Needed: the end piece for a drone's landing skid, 240 a year.

- The skid is an 18 mm aluminium tube with open, square-sawn ends, lying level. It runs fore and aft, with one of these pieces on each end.
- Other fittings on the skid reach 13 mm from its axis, and must stay off flat ground.
- In the worst landing one foot takes 160 N, often while sliding forward over stubble or gravel.
- It must stay on through that, yet be replaceable by hand in the field.
- Sun, mud, frost.

A closed rubber cap does all of it but one thing: to stay on a rear end in the wet, it needs a tie as well. The bore is 17.2 mm, so it stretches by about 5% over the 18 mm tube and grips along 41 mm. A hand can still work it off.

Outside it is 30 mm across. That holds the skid's axis 15 mm up and the other fittings 2 mm clear of the ground, with about 6 mm of rubber under the tube. A 5 mm floor covers the sawn end, so the edge can't dig in. Both ends taper, the open one to a neck, and the closed one slides over stubble rather than catching it.

I choose EPDM for sun and frost. It is pressed in a two-part mould whose halves open sideways, round a core pin for the bore. Two shallow V grooves ring the outside; like the tapers and the neck, they release as the halves part.

The neck is there for the skid's rear end. Sliding forward drags the foot off the tube there, with about 0.8 x 160 = 130 N. The stretched rubber of a plain cap presses on the tube with some 110 N and the landing adds 160 N at most; at a friction of 0.3 on a wet, muddy tube, that holds only 80 N. So the open end runs on as a neck 12 mm long and 24 mm across, with a rim 26 mm across at its end, for a releasable 4.8 mm cable tie, which each rear foot must have. The tie's head goes on top: it stands some 5 mm off the neck, so 17 mm from the skid's axis, and underneath it would strike the ground. Pulled to 80 N, the tie presses with 2 x pi x 80 = 500 N and so holds another 150 N. That makes 230 N, and a hand can undo the tie.

The part in CadQuery (millimetres):

```python
"""Foot. It stands on its closed end; z runs along the skid's axis."""

import cadquery as cq

SKID_Z = 15
SKID_D = 18
FOOT_LENGTH = 34
FOOT_FLOOR = 5
FOOT_GROOVES = (11, 19)
FOOT_NECK = 12  # runs on from FOOT_LENGTH, and takes a cable tie
FOOT_RIM = 3  # the end of the neck, which keeps the tie on


def circle_at(z):
    """Selects the circular edge centred on the axis at z."""
    return cq.selectors.NearestToPointSelector((0, 0, z))


r, bore = SKID_Z, SKID_D / 2 - 0.4  # stretched over the skid
end = FOOT_LENGTH + FOOT_NECK
rim = end - FOOT_RIM
grooves = [corner for z in FOOT_GROOVES for corner in ((r, z - 1), (r - 1, z), (r, z + 1))]

result = (
    cq.Workplane("XZ")
    .polyline([
        (0, 0), (r - 3, 0), (r, 7), *grooves, (r, FOOT_LENGTH - 7), (r - 3, FOOT_LENGTH),
        (r - 3, rim), (r - 2, rim), (r - 2, end), (bore, end), (bore, FOOT_FLOOR), (0, FOOT_FLOOR),
    ])
    .close()
    .revolve(360, (0, 0), (0, 1))
    .edges(circle_at(0)).fillet(3)
    .edges(circle_at(7) + circle_at(FOOT_LENGTH - 7)).fillet(6)
    .edges(circle_at(FOOT_LENGTH)).fillet(1.5)
    .faces(">Z").edges(cq.selectors.RadiusNthSelector(-1)).fillet(1.5)
)
```
